Inside a 100 A fuse link, the melting element has to be joined to the flexible leader below it. This part is that joint.

- From above come two parallel wires: a silver element of 1.6 mm on the axis, and a stainless wire of 0.8 mm, 1.7 mm beside it. Each may enter by 6 mm.
- From below comes a bare tinned copper rope of 25 mm², 6.5 mm thick, on the same axis.
- The joint hangs in a fibre sleeve with a 9.6 mm bore. When the wires melt it must shoot out downward without catching.
- It carries 100 A and a standing pull of about 22 N.
- The wires are fine and must not be overheated while joining.
- One per fuse, 30,000 a year.

Crimping joins all three without heat, so the part needs soft, conductive walls: copper, cold headed, annealed and then tinned. Heading forms both ends with almost no waste, and only the two wire holes are drilled. But it also hardens the copper, so the anneal comes after it, to let the walls close without cracking.

The lower barrel is 8.5 mm outside with a 7 mm bore, 11 mm deep. The rope slips in with 0.5 mm to spare, and the 0.75 mm wall closes easily on it. In the sleeve this leaves 0.55 mm all round, so the joint slides out freely.

The upper end is a thinner nipple, 6 mm across and 6 mm long. Its holes are 1.7 and 0.9 mm, each 0.1 mm over its wire, so a light squeeze grips both. At the barrel's diameter there would be more copper to press through before it reached the wires.

Between the two ends 3 mm stays solid. It carries the current across and gives both the rope and the wires a floor to stop against. The whole part is 20 mm long.

The part in CadQuery (millimetres):

```python
"""Link crimp."""

import cadquery as cq

ELEMENT_D = 1.6
ELEMENT_GRIP = 6
STRAIN_D, STRAIN_X, WIRE_PLAY, NIPPLE_D = 0.8, 1.7, 0.1, 6  # a strain wire beside the element bears the pull; both are crimped in the thin nipple
CRIMP_D = 8.5
CRIMP_BORE = 7
CRIMP_L = 20
LEADER_GRIP = 11
LINK_WIRES = [(0, ELEMENT_D), (-STRAIN_X, STRAIN_D)]


def nipple():
    """The upper end, which is closed on the link's two wires."""
    profile = cq.Workplane("XY").circle(NIPPLE_D / 2)
    for x, d in LINK_WIRES:
        profile = profile.moveTo(x, 0).circle((d + WIRE_PLAY) / 2)
    return profile.extrude(ELEMENT_GRIP)


base = cq.Workplane("XY", origin=(0, 0, -CRIMP_L))
barrel = base.circle(CRIMP_D / 2).extrude(CRIMP_L - ELEMENT_GRIP)
bore = base.circle(CRIMP_BORE / 2).extrude(LEADER_GRIP)

crimp = nipple().translate((0, 0, -ELEMENT_GRIP)).union(barrel).cut(bore)

result = crimp
```
